A 190 g battery pack sits behind the warm aluminium floor of a lamp's LED tray. Something must fill the space between them, stop the pack knocking forward and slow the heat into the cells, which must stay below 60 °C. The datum is the centre of the floor's rear face. The pack's front lies 3.5 mm behind it; the pack is 70 mm wide and 38 high, with long edges rounded to 9.5 mm. Four screw bosses, 7 mm across, stand on the floor at (±12.25, ±19), and a lead slot begins at Y 17. The rear cover is plastic and takes the reaction permanently, so keep the push gentle. 20,000 a year.

Closed-cell foam does both jobs: it springs, and its trapped gas insulates. A 5 mm sheet squeezed to 3.5 mm, or 30 per cent, holds the pack firmly while keeping the steady push on the cover low.

The pad is 64 by 28 mm. That covers most of the pack's width, and the 28 mm height ends 1.5 mm short of the screw bosses and 3 mm short of the lead slot. Near its upper and lower edges the pack's rounded corners fall away, so the full squeeze acts on the middle 19 mm. Corners are rounded to 3 mm. It is die cut from self-adhesive sheet and stuck to the floor, so it cannot shift when the pack slides in.

The model, in CadQuery:

```python
"""Foam pad."""

import cadquery as cq

FOAM_W = 64
FOAM_H = 28
FOAM_T = 5

r = 3

result = (
    cq.Workplane("XY")
    .rect(FOAM_W, FOAM_H)
    .extrude(FOAM_T)
    .edges("|Z")
    .fillet(r)
)
```
